- Joins a bed actuator to the bed's rear pin, and holds the bearing of its screw.
- Datum: the housing's rear face, on the screw's axis.
- Bed: a 10 mm pin across the axis, 28 mm behind the datum, through a central tab 10 mm thick with a 15 mm end radius. Nothing more than 20 mm behind the pin.
- Housing: 48 mm square face; bore 43 mm, narrowing 0.6° a side; pilots for 4.2 mm tapping screws at ±18.5 mm both ways.
- Bearing: 35 mm outside, from 6 to 21.9 mm ahead of the datum.
- Turning parts behind the bearing: a 20 mm washer to 4 mm ahead, then a nut 15 mm across corners and a stud, ending 6 mm behind the datum.
- Turning parts ahead of the bearing: a worm and its 41.5 mm wheel, from 29 mm ahead of the datum.
- A brake spring's 2 mm tail needs an anchor 24.7 mm ahead, 4 mm off centre, reaching 20.2 mm out; up to 90 N.
- 4,000 N push, 6,000 N peak; 2,000 N pull, about 3,000 N peak.
- 30,000 a year, indoors.

Push and pull should both pass from bearing to pin within one piece, so plate, fork and bearing seat are a single A380 die casting.

The seat is cast with 0.4 mm of stock and bored to 35 mm. Its shoulder, 6 mm in, takes the push. A groove of 37 × 1.6 mm takes a standard circlip for the pull. A 16 mm window in the spigot's end lets pliers reach the ring, and a 2.1 mm slot opposite anchors the spring's tail.

The fork's gap is 11 mm at its root and opens with 1° of draft. Each prong is still 7.9 mm thick at the pin, so 6,000 N give 6,000 / (2 × 7.9 × 10) = 38 MPa. The 10.2 mm hole is drilled through both prongs at once, to keep it straight.

The pocket for nut and stud ends 6.6 mm behind the datum and the gap starts at 9, which leaves a 2.4 mm floor. The plate is 6 mm thick, with the screw heads sunk 2 mm. The spigot is 42.9 mm at its root and tapers faster than the bore.

The part in CadQuery (millimetres):

```python
"""Rear clevis."""

import math
import cadquery as cq

REAR_PIN_X = -28
PIN_HOLE = 10.2  # for the bed's 10 mm pin
HOUSING_HALF = 24
PLATE_SCREW = 18.5
PLATE_SCREWS = [(u * PLATE_SCREW, v * PLATE_SCREW) for u in (1, -1) for v in (1, -1)]
PLATE_T, PLATE_R, PLATE_SEAT, FORK_D, FORK_W, FORK_GAP, FORK_ROOT = 6, 5, 4, 30, 28.5, 11, 9
SPIGOT_D, SPIGOT_L = 42.9, 26
THRUST_BEARING, THRUST_X = (15, 35, 15.9), 6  # 3202, two angular rows, C0 6.8 kN: 6000 N along it count as 4.6
HUB_X = THRUST_X + THRUST_BEARING[2]
RETAINER_D = 37
RETAINER_GROOVE = 1.6
PLIERS_WINDOW, TAIL_SLOT_W = 16, 2.1  # in the spigot's end, for the ring's eyes and the brake spring's tail
SEAT_STOCK = 0.4
SPRING_BEND = 4
SPRING_X = 24.7
TAPPING = {2.9: (5.5, 2.4, 2.3, 3.2), 4.2: (8, 3.5, 3.3, 4.5)}


def tan(degrees):
    return math.tan(math.radians(degrees))


def post(at, way, d, length, draft):
    """A boss or a core pin: d at its root, narrowing along its way."""
    return cq.Solid.makeCone(d / 2, d / 2 - length * tan(draft), length, cq.Vector(*at), way)


Z = cq.Vector(0, 0, 1)


def clevis_casting():
    tip, seat_d = REAR_PIN_X - FORK_D / 2, THRUST_BEARING[1] - 2 * SEAT_STOCK
    lean = (-tip - PLATE_T) * tan(1)

    # the prongs end in a round about the pin
    prongs = (
        cq.Workplane("YZ")
        .moveTo(-FORK_D / 2 - 2, 0)
        .lineTo(-FORK_D / 2 - 2, REAR_PIN_X)
        .lineTo(-FORK_D / 2, REAR_PIN_X)
        .threePointArc((0, tip), (FORK_D / 2, REAR_PIN_X))
        .lineTo(FORK_D / 2 + 2, REAR_PIN_X)
        .lineTo(FORK_D / 2 + 2, 0)
        .close()
        .extrude(FORK_D, both=True)
    )
    sides = (
        cq.Workplane("XZ")
        .polyline([
            (-FORK_W / 2, 0),
            (FORK_W / 2, 0),
            (FORK_W / 2 - lean - 0.2, tip - 1),
            (-FORK_W / 2 + lean + 0.2, tip - 1),
        ])
        .close()
        .extrude(FORK_D, both=True)
    )
    gap = (
        cq.Sketch()
        .polygon([
            (-FORK_GAP / 2, -FORK_ROOT),
            (-FORK_GAP / 2 - lean, tip - 1),
            (FORK_GAP / 2 + lean, tip - 1),
            (FORK_GAP / 2, -FORK_ROOT),
            (-FORK_GAP / 2, -FORK_ROOT),
        ])
        .vertices(">Y")
        .fillet(2)
        .reset()
    )
    fork = (
        cq.Workplane(obj=post((0, 0, -PLATE_T + 1), -Z, FORK_D, -tip - PLATE_T + 2, 1))
        .intersect(prongs)
        .intersect(sides)
        .cut(cq.Workplane("XZ").placeSketch(gap).extrude(FORK_D, both=True))
    )

    plate = cq.Sketch().rect(2 * HOUSING_HALF, 2 * HOUSING_HALF).vertices().fillet(PLATE_R).reset()
    # bearing seat with stock, and room for the lock nut
    pocket = (
        cq.Sketch()
        .polygon([
            (0, -6.6),
            (6, -6.6),
            (8.5, -4.2),
            (9, -1),
            (13.4, -1),
            (14, THRUST_X + SEAT_STOCK),
            (seat_d / 2 - 0.3, THRUST_X + SEAT_STOCK),
            (seat_d / 2 + 0.2, SPIGOT_L + 1),
            (0, SPIGOT_L + 1),
            (0, -6.6),
        ])
        .vertices(cq.selectors.BoxSelector((1, -10, -1), (20, -0.5, 1)))
        .fillet(1)
        .reset()
    )
    casting = (
        cq.Workplane("YX")
        .placeSketch(plate)
        .extrude(PLATE_T, taper=2)
        .union(fork)
        .union(cq.Workplane(obj=post((0, 0, 0), Z, SPIGOT_D, SPIGOT_L, 1.2)))
        .cut(cq.Workplane("XZ").placeSketch(pocket).revolve())
    )
    for x, y, width, floor in (
        (SPRING_BEND, SPIGOT_D / 2, TAIL_SLOT_W, SPRING_X - 1.7),
        (0, -SPIGOT_D / 2, PLIERS_WINDOW, HUB_X + 0.4),
    ):
        casting = casting.cut(
            cq.Workplane("XY", origin=(x, y, floor)).rect(width, 16).extrude(SPIGOT_L - floor, taper=-2)
        )
    for x, y in PLATE_SCREWS:
        casting = casting.cut(
            cq.Workplane(obj=post((x, y, 0), -Z, TAPPING[4.2][3] + 0.5, PLATE_T, 3))
        ).cut(
            cq.Workplane(obj=post((x, y, -PLATE_SEAT), -Z, TAPPING[4.2][0] + 0.2, PLATE_T - PLATE_SEAT, -3))
        )
    return casting


def make_rear_clevis():
    r = THRUST_BEARING[1] / 2
    seat = (
        cq.Workplane("XZ")
        .polyline([(0, THRUST_X), (r, THRUST_X), (r, SPIGOT_L - 0.5), (r + 0.5, SPIGOT_L), (0, SPIGOT_L)])
        .close()
        .revolve()
    )
    groove = cq.Workplane("XY", origin=(0, 0, HUB_X)).circle(RETAINER_D / 2).extrude(RETAINER_GROOVE)
    pin = cq.Workplane("YZ", origin=(0, 0, REAR_PIN_X)).circle(PIN_HOLE / 2).extrude(FORK_D, both=True)
    return clevis_casting().cut(seat).cut(groove).cut(pin)


result = make_rear_clevis()
```
